- Carries a robot's infrared eye and tilts it from 30° down to 90° up. 5,000 a year.
- Datum: the tilt axis, where the vertical pan axis crosses it; the eye looks forward.
- Eye board: four M3 standoffs on 38 mm (across) x 18.5 mm. Their rear ends are 29 mm forward, and their centre is 2.6 mm to the right, level with the axis.
- Left: a servo horn, 21.5 mm across, faces outward at 20.4 mm. It has screw holes at 8 mm radius, 90° apart. A 4.8 mm journal continues outward from it.
- Right: a 4.8 mm journal from 24.5 to 27.0 mm.
- The fixed bracket below has cheeks with their inner face at 23.5 mm left and outer face at 24.5 mm right. The top of its floor is 28 mm below the axis, and the floor's front edge is 15 mm forward.
- Seven wires, 17 mm wide side by side, leave downward behind the eye board. They must stay free at full down tilt.
- Load: the whole tilting head with a spare sensor, 50 g; servo stall, 0.08 N m.

A U of 1 mm 5052 sheet joins the eye to both journals in one piece. It comes from a progressive die and is painted black. It is 48 mm wide and sits 2.6 mm to the right, like the eye. The left cheek then lies on the horn, inside the fixed bracket, with 2.1 mm to spare for screw heads. The right cheek runs outside it with a gap of 1.1 mm.

Both cheeks have 5 mm holes, 0.2 mm over the journals, so the journals centre the bracket and the horn screws only drive it. Those screws sit at the two ends of a quarter-circle slot, 3.2 mm wide at 8 mm radius.

The floor has 3.2 mm holes for the four standoffs. A gap 21 mm wide and 6 mm deep in its lower edge lets the wires through, even where the two brackets come together. The floor also has a centre hole and a pattern of slots.

The model, in build123d:

```python
"""Tilt bracket. z = 0 is the floor's front face, against the standoffs; z points back, to the tilt axis at z = 29.
x points down and y to the right, from the bracket's middle, which is 2.6 to the right of the brief's datum.
The cheek named right in the code is thus the robot's left one; the two are alike."""

from build123d import *

SIDES = (-1, 1)
M3_CLEAR = 3.2
HORN_SCREW_R = 8
SHEET, BEND_R, SLOT_W = 1, 1, M3_CLEAR
U_DEEP, U_HIGH, PIVOT_Z, CHEEK_TOP_X, CHEEK_R, U_CENTRE_HOLE = 30, 34, 29, -3.2, 4.5, 7
TILT_U_W = 48
JOURNAL_HOLE = 5
TILT_PIVOTS = (JOURNAL_HOLE, JOURNAL_HOLE)
WIRE_GAP_W, WIRE_GAP_DEEP, WIRE_GAP_R = 21, 6, 1.5  # in the tilt bracket's lower edge: the eye's wires stay free even if the two brackets meet
RADIAL_SLOTS = [((7.3, 0), (12, 0)), ((0, 7.3), (0, 12))]  # slots and holes repeat at half a turn
TILT_U_SLOTS = RADIAL_SLOTS + [((11, 6.4), (6.3, 4.3)), ((4.8, -12), (9.8, -12)), ((-1.5, 18.5), (2.5, 15.5))]
TILT_U_HOLES = [(7.4, 9.5), (9.3, -7)]
EYE_HOLES = (38, 18.5)
EYE_POSTS = [(i * EYE_HOLES[0] / 2, j * EYE_HOLES[1] / 2) for i in SIDES for j in SIDES]
LOW = (Align.CENTER, Align.CENTER, Align.MIN)


def half_turned(points):
    return [*points, *[(-x, -y) for x, y in points]]


def both_slots(slots):
    return [*slots, *[((-a[0], -a[1]), (-b[0], -b[1])) for a, b in slots]]


def clear_of_wire_gap(*points):
    return all(x + SLOT_W / 2 + SHEET < U_DEEP / 2 - WIRE_GAP_DEEP for x, _ in points)


TILT_FLOOR = ([ends for ends in both_slots(TILT_U_SLOTS) if clear_of_wire_gap(*ends)], [at for at in half_turned(TILT_U_HOLES) if clear_of_wire_gap(at)], [(y, x) for x, y in EYE_POSTS])


def cheek_sketch(pivot_d):
    """A U-bracket's cheek above its bend, with the pivot hole and the quarter-circle slot."""
    root = SHEET + BEND_R
    with BuildSketch() as cheek:
        Polygon((-U_DEEP / 2, root), (U_DEEP / 2, root), (U_DEEP / 2, U_HIGH), (CHEEK_TOP_X, U_HIGH), align=None)
        fillet(cheek.vertices().group_by(Axis.Y)[-1], CHEEK_R)
        with Locations((0, PIVOT_Z)):
            Circle(pivot_d / 2, mode=Mode.SUBTRACT)
        with BuildLine(mode=Mode.PRIVATE) as arc:
            CenterArc((0, PIVOT_Z), HORN_SCREW_R, -90, 90)
        SlotArc(arc.edge(), SLOT_W, mode=Mode.SUBTRACT)
    return cheek.sketch


def floor_openings(slots, holes, posts):
    """The pattern of slots and holes in a U-bracket's floor."""
    with BuildSketch() as openings:
        Circle(U_CENTRE_HOLE / 2)
        for a, b in slots:
            SlotCenterPoint((Vector(a) + Vector(b)) / 2, b, SLOT_W)
        with Locations(*holes):
            Circle(SLOT_W / 2)
        for post in posts:
            with Locations(post):
                Circle(M3_CLEAR / 2)
    return openings.sketch


width = TILT_U_W
pivots = TILT_PIVOTS
floor = TILT_FLOOR
wire_gap = True

(right, left), openings, root = map(cheek_sketch, pivots), floor_openings(*floor), SHEET + BEND_R
with BuildPart() as bracket:
    with BuildSketch(Plane.YZ):
        with Locations((0, 2 * root)):
            RectangleRounded(width, 4 * root, root - 1e-9)
            RectangleRounded(width - 2 * SHEET, 4 * root - 2 * SHEET, BEND_R, mode=Mode.SUBTRACT)
        Rectangle(width, 2 * root, mode=Mode.INTERSECT)
    extrude(amount=U_DEEP / 2, both=True)
    extrude(Plane.XZ.offset(-width / 2) * left, amount=SHEET, dir=(0, -1, 0))
    extrude(Plane.XZ.offset(width / 2) * right, amount=SHEET, dir=(0, 1, 0))
    extrude(openings, amount=SHEET, dir=(0, 0, 1), mode=Mode.SUBTRACT)
    if wire_gap:
        with Locations((U_DEEP / 2, 0)):
            Box(2 * WIRE_GAP_DEEP, WIRE_GAP_W, SHEET, align=LOW, mode=Mode.SUBTRACT)
        fillet(bracket.edges(Select.LAST).filter_by(Axis.Z), WIRE_GAP_R)

result = bracket.part
```
